Design the housing for the right-hand track drive of a small crawler, 200 a year, holding grease in and mud out. The datum is the sprocket axis and the plane where a flat inboard cover closes it; outboard is positive.

The output shaft runs in a 6305 (62 x 17 mm) from 50 to 67 mm, sealed by a 35 x 62 x 7 mm lip seal that ends at 77 mm; its gear is 108 mm across, from 16 to 42 mm. A layshaft 60.7 mm ahead and 16.7 mm below has a 6202 (35 x 11 mm) from 44 to 55 mm and an 80 mm wheel from 2 to 14 mm. The motor's 14 mm pinion enters 48.1 mm ahead and 26.7 mm above, up to 15 mm.

The chassis plate has its inner face at 59 mm, a 76 mm bore and four M8 clearance holes on a 96 mm circle, one 60° above the rear. The track's edge is at 29 mm and its belt wraps the rear at 100 mm radius. The sprocket, at 99 mm, brings 1.8 kN of pull and 2 kN from kerbs.

The shape follows three shafts, and 200 a year don't pay for a die, so it is sand-cast in A356 with 5 mm walls and 1.5° draft, then milled.

It is stepped. The wide part, for the 80 mm wheel, ends at 23 mm, 6 mm before the track. Beyond it only a drum of 61 mm radius, with a bulge forward for the layshaft, enters the loop, which leaves stones 39 mm to the belt.

A 75.8 mm pilot, 18 mm long, stands in the plate's bore, so the sprocket's pull can't shift the case onto its screws. The nose bearing reaches 8 mm into it, with its middle 40.5 mm from the sprocket's. Bearing, circlip and seal share one 62 mm bore, cut in one setting.

The mounting face is 15 mm thick. Its four M8 threads run through into the gear room, so they take sealant. Four M6 threads and two 5 mm dowel holes for the cover stand in lobes outside the grease room.

CAD program (CadQuery, mm):

```python
"""Right gear case.

z = 0 is the joint face under the cover, and +z points outboard. +x points rearward and +y down; on the left case, which is mirrored at the end, +y points up.
JOINT, STEP, PAD, MOUNT, NOSE and NOSE_BEARING count from the middle of the chassis, 145 mm inboard of the joint face.
"""

import math
import cadquery as cq

LEAD = 0.5  # lead-in chamfer of bores, spigots and shaft ends
PITCH = {2.5: 0.45, 3: 0.5, 4: 0.7, 6: 1, 8: 1.25, 10: 1.5, 16: 2}  # coarse threads
RING_PRESS = 0.01
BEARINGS = {"6201": (12, 32, 10), "6202": (15, 35, 11), "6204": (20, 47, 14), "6205": (25, 52, 15), "6305": (25, 62, 17)}
WIDTH = {name: size[2] for name, size in BEARINGS.items()}
FIRST, SECOND = (0.8, 14, 99), (1.5, 13, 71)  # module, teeth of the pinion, teeth of the wheel
FIRST_CENTRES, SECOND_CENTRES = (module * (pinion + wheel) / 2 for module, pinion, wheel in (FIRST, SECOND))
MOTOR_OFFSET = 55
MOTOR_TURN = 151
LAY_TURN = MOTOR_TURN + math.degrees(math.acos((MOTOR_OFFSET**2 + SECOND_CENTRES**2 - FIRST_CENTRES**2) / (2 * MOTOR_OFFSET * SECOND_CENTRES)))
JOINT, STEP, PAD, MOUNT, NOSE = 145, 168, 189, 204, 222
CASE_R = {"output": 65, "motor": 55, "lay": 49}  # up to the step, beside the track
DRUM_R = {"output": 61, "lay": 30}  # inside the track, with an even gap to the belt that stones pass through
CASE_WALL, DRAFT, LOBE_R, LOBE_OUT, LOBE_FILLET = 5, 1.5, 8, 4, 7
DOWEL = 5
DOWEL_DEPTH = 9
COVER_THREAD = 14
COVER_DRILL = 18
PLATE_BORE, MOUNT_R, NOSE_BORE = 76, 48, 54
PILOT_D = PLATE_BORE - 0.2
NOSE_BEARING = 195
GROOVE_62 = (65, 2.15)  # DIN 472 for a 62 bore
RELIEF = 1
RELIEF_D = {"6201": 26, "6202": 28, "6204": 38}


def polar(radius, angle):
    return radius * math.cos(math.radians(angle)), radius * math.sin(math.radians(angle))


def ring(radius, count, start=0):
    return [polar(radius, start + 360 * k / count) for k in range(count)]


def shifted(at, places):
    return [(at[0] + x, at[1] + y) for x, y in places]


def lean(depth, angle=DRAFT):
    """What a draft angle takes off over a depth."""
    return abs(depth) * math.tan(math.radians(angle))


def revolved(points):
    """A closed outline of (radius, z), revolved about Z."""
    return cq.Workplane("XZ").polyline(points).close().revolve(360, (0, 0, 0), (0, 1, 0))


def tapped(size, thread, drill):
    """A blind tapped hole that runs up from z = 0, with its drill's point."""
    core = (size - PITCH[size]) / 2
    return revolved([(0, 0), (size / 2, 0), (size / 2, thread), (core, thread), (core, drill), (0, drill + lean(core, 20))])


def round_circles(circles, z=0):
    """An outline of arcs and tangents round circles (centre, radius), which are listed anticlockwise."""
    pairs = list(zip(circles, circles[1:] + circles[:1]))
    normals = [math.degrees(math.atan2(b[1] - a[1], b[0] - a[0]) - math.acos((r - next_r) / math.dist(a, b))) for (a, r), (b, next_r) in pairs]
    first, first_r = circles[0]
    outline = cq.Workplane("XY", origin=(0, 0, z)).moveTo(*shifted(first, [polar(first_r, normals[-1])])[0])
    for k, ((a, r), (b, next_r)) in enumerate(pairs):
        sweep = (normals[k] - normals[k - 1]) % 360
        middle, end = shifted(a, [polar(r, normals[k - 1] + sweep / 2), polar(r, normals[k])])
        outline = outline.threePointArc(middle, end).lineTo(*shifted(b, [polar(next_r, normals[k])])[0])
    return outline.close()


MOUNT_HOLES = ring(MOUNT_R, 4, 60)


def bearing_bore(d, lip_d, groove, lip, seat, mouth):
    """A bearing's bore, from its lip past the seat and the circlip's groove to its mouth, as (radius, z)."""
    r = (d - RING_PRESS) / 2
    floor, top = seat
    beyond = top + groove[1]
    return [(lip_d / 2, lip), (lip_d / 2, floor), (r, floor), (r, top), (groove[0] / 2, top), (groove[0] / 2, beyond), (r, beyond), (r, mouth - 2 * LEAD), (r + 2 * LEAD, mouth)]


MOTOR_AT, LAY_AT = polar(MOTOR_OFFSET, MOTOR_TURN), polar(SECOND_CENTRES, LAY_TURN)
SHAFTS = {"output": (0, 0), "motor": MOTOR_AT, "lay": LAY_AT}


def lobes(*places):
    return [shifted(SHAFTS[shaft], [polar(CASE_R[shaft] + LOBE_OUT, turn)])[0] for shaft, turn in places]


COVER_HOLES = lobes(("output", -45), ("output", 55), ("motor", 130), ("lay", 220))
DOWELS = lobes(("output", 5), ("motor", 168))


def round_gears(radii, grown=0, z=0):
    """An outline that keeps its distances round the shafts."""
    return round_circles([(SHAFTS[shaft], r + grown) for shaft, r in radii.items()], z)


def case_outline():
    """The case's outside, with a blended lobe for each screw and dowel."""
    outline = (
        cq.Sketch()
        .face(round_gears(CASE_R, LOBE_FILLET).val())
        .push([*COVER_HOLES, *DOWELS])
        .circle(LOBE_R + LOBE_FILLET)
        .reset()
        .clean()
    )
    return cq.Workplane("XY").newObject(outline.wires().val().offset2D(-LOBE_FILLET)).toPending()


def gear_room():
    """Wide for the first stage, and narrow and deep for the second."""
    wide = round_gears(CASE_R, -CASE_WALL).extrude(STEP - CASE_WALL - JOINT, taper=DRAFT).faces(">Z").edges().fillet(2)
    deep = round_gears(DRUM_R, lean(STEP - JOINT) - CASE_WALL).extrude(PAD - JOINT, taper=DRAFT).faces(">Z").edges().fillet(3)
    return wide.union(deep)


def gear_case_blank():
    """The casting, open at its joint face, z = 0, before its nose is cored."""
    step, high, nose = STEP - JOINT, MOUNT - JOINT, NOSE - JOINT
    case = case_outline().extrude(step, taper=DRAFT)
    case = case.union(round_gears(DRUM_R, z=step).extrude(high - step, taper=DRAFT))
    ledge = case.faces("|Z").faces(">Z[-2]").val()
    case = case.newObject(ledge.innerWires()[0].Edges()).fillet(2.5)
    pilot = cq.Workplane("XY", origin=(0, 0, high)).circle(PILOT_D / 2).extrude(nose - high).faces(">Z").edges().chamfer(2 * LEAD)
    return case.union(pilot).cut(gear_room())


def bearing_pocket(name, depth):
    """A blind H7 seat that runs up from z = 0, relieved under the inner ring."""
    r, relief = BEARINGS[name][1] / 2, RELIEF_D[name] / 2
    return revolved([(0, 0), (r + LEAD, 0), (r, LEAD), (r, depth), (relief, depth), (relief, depth + RELIEF), (0, depth + RELIEF)])


NOSE_SEAT = (NOSE_BEARING - JOINT, NOSE_BEARING - JOINT + WIDTH["6305"])


def make_left_gear_case():
    """The joint face and the four mounting threads take liquid sealant; the gears run in grease."""
    case = gear_case_blank()
    case = case.cut(revolved([(0, 0), *bearing_bore(BEARINGS["6305"][1], NOSE_BORE, GROOVE_62, 0, NOSE_SEAT, NOSE - JOINT), (0, NOSE - JOINT)]))
    case = case.cut(bearing_pocket("6202", WIDTH["6202"]).translate((*LAY_AT, PAD - JOINT)))
    cover_hole = tapped(6, COVER_THREAD, COVER_DRILL)
    for at in COVER_HOLES:
        case = case.cut(cover_hole.translate((*at, 0)))
    case = case.cut(cq.Workplane("XY", origin=(0, 0, MOUNT - JOINT)).pushPoints(MOUNT_HOLES).circle(4).extrude(-(MOUNT - PAD + 2)))
    return case.cut(cq.Workplane("XY").pushPoints(DOWELS).circle(DOWEL / 2).extrude(DOWEL_DEPTH))


part = make_left_gear_case()

result = part.mirror("XZ")
```
